A 0.28 kg robot figure stands on two hollow boots. This part closes a boot from below. We need 200,000 a year, and one part must serve both feet.

Heights are from the table; fore-and-aft distances are from the figure's vertical axis.
- The boot's opening is 32.8 mm wide and runs from 33.4 ahead to 38.4 behind. It is nearly rectangular, and the same left and right of its middle line. Its rim lies 0.5 above the table.
- Two bosses, 4.4 across, come down inside the boot on the middle line, 24 ahead and 30 behind. They end 4.8 above the table and have 1.8 mm pilot holes, 9 deep.
- Two rubber pads, 24 x 10 x 1 mm, go on each foot. Only they may touch the table.
- No metal may show.

The part is a flat cover that has to reach two bosses and hide what holds it. I mould it in ABS: a 2 mm plate, 32.6 x 71.4, which leaves 0.1 to 0.2 all round in the boot. It is symmetrical about its long middle line, so one mould serves both feet.

The bosses end 2.3 mm above the plate, so two short tubes, 7.2 across, rise to meet them. A 2.2 mm tapping screw goes up each, and its head bears on a floor 1.6 thick. A head 1.8 high then ends 1.4 above the table.

The pads go right under the screws, in pockets 0.5 deep. Their upper face lies 1 mm above the table, so they clear the heads by 0.4 and cover them. They stand 0.5 out of the sole and carry the figure. The pockets have 0.2 mm of play all round, enough to lay a pad in by hand.

The part in FreeCAD (millimetres):

```python
"""Sole."""

import math
import FreeCAD as App
import Part
from FreeCAD import Vector

DRAFT = 1
SKIN_DRAFT = 2
SCREW_CLEAR = 2.4
HEAD_CLEAR = 4.7
TUBE = 7.2
TUBE_FLOOR = 1.6
BOOT_ROOM = ((-1, 3.95, 36.85, -33.4, 38.4, 3.6, 5), (6.6, 4.1, 36.7, -33.2, 38.2, 3.6, 5), (9.5, 4.2, 36.6, -30.8, 37.7, 3.6, 5),
             (11.8, 4.3, 36.5, -28.2, 22.4, 3.6, 5), (13.5, 4.4, 36.4, -26, 10.9, 3.6, 5), (14.8, 4.6, 36.2, -23.9, 7.3, 3.6, 5),
             (16.3, 6.4, 34.6, -20.3, 4.7, 3.6, 4.5), (17.3, 9.1, 31.9, -16.5, 3.4, 3.6, 4))
LEG_X = 20.4
BOOT_Z = 0.5
SOLE_T, SOLE_SCREWS, SOLE_BOSS_Z, FOOT_W, FOOT_D, FOOT_T = 2, (-24, 30), 4.8, 24, 10, 1
FRONT, REAR = -1, 1


def tan(degrees):
    return math.tan(math.radians(degrees))


def half_section(row, side):
    z, x0, x1 = row[:3]
    depth, n = (row[3], row[5]) if side == FRONT else (row[4], row[6])
    middle, half, full = (x0 + x1) / 2, (x1 - x0) / 2, (8 * 2 ** (-1 / n) - 4) / 3
    lean = min(tan(SKIN_DRAFT) * abs(depth) * full, half / 4)
    poles = [(half, 0), (half - lean, full * depth), (full * (half - lean), depth)]
    poles += [(-x, y) for x, y in reversed(poles)]
    curve = Part.BSplineCurve()
    curve.buildFromPolesMultsKnots([Vector(middle + x, y, z) for x, y in poles], [4, 2, 4], [0, 1, 2], False, 3)
    return curve.toShape()


Z = Vector(0, 0, 1)


def pin(start, way, d, length, draft=0):
    """A round boss or core pin, d across at its start, widening by the draft."""
    if not draft:
        return Part.makeCylinder(d / 2, length, start, way)
    return Part.makeCone(d / 2, d / 2 + length * tan(draft), length, start, way)


def slot(y, width, depth, height):
    """A round-ended slot along x, centred on (0, y), standing on z = 0."""
    r = depth / 2
    x = width / 2 - r
    wire = Part.Wire([
        Part.LineSegment(Vector(-x, y - r, 0), Vector(x, y - r, 0)).toShape(),
        Part.Arc(Vector(x, y - r, 0), Vector(x + r, y, 0), Vector(x, y + r, 0)).toShape(),
        Part.LineSegment(Vector(x, y + r, 0), Vector(-x, y + r, 0)).toShape(),
        Part.Arc(Vector(-x, y + r, 0), Vector(-x - r, y, 0), Vector(-x, y - r, 0)).toShape(),
    ])
    return Part.Face(wire).extrude(Z * height)


_, x0, x1, front, back, *full = BOOT_ROOM[1]
row = (BOOT_Z, x0 - LEG_X, x1 - LEG_X, front, back, *full)
sole = Part.Face(Part.Wire([half_section(row, FRONT), half_section(row, REAR)])).extrude(Z * SOLE_T)
for y in SOLE_SCREWS:
    sole = sole.fuse(pin(Vector(0, y, SOLE_BOSS_Z), -Z, TUBE, SOLE_BOSS_Z - BOOT_Z - SOLE_T, SKIN_DRAFT)).removeSplitter()
    sole = sole.cut(pin(Vector(0, y, SOLE_BOSS_Z - TUBE_FLOOR), -Z, HEAD_CLEAR, 4, DRAFT))
    sole = sole.cut(pin(Vector(0, y, 0), Z, SCREW_CLEAR, 6))
for y in SOLE_SCREWS:
    sole = sole.cut(slot(y, FOOT_W + 0.4, FOOT_D + 0.4, FOOT_T))

result = sole
Part.show(result)
```
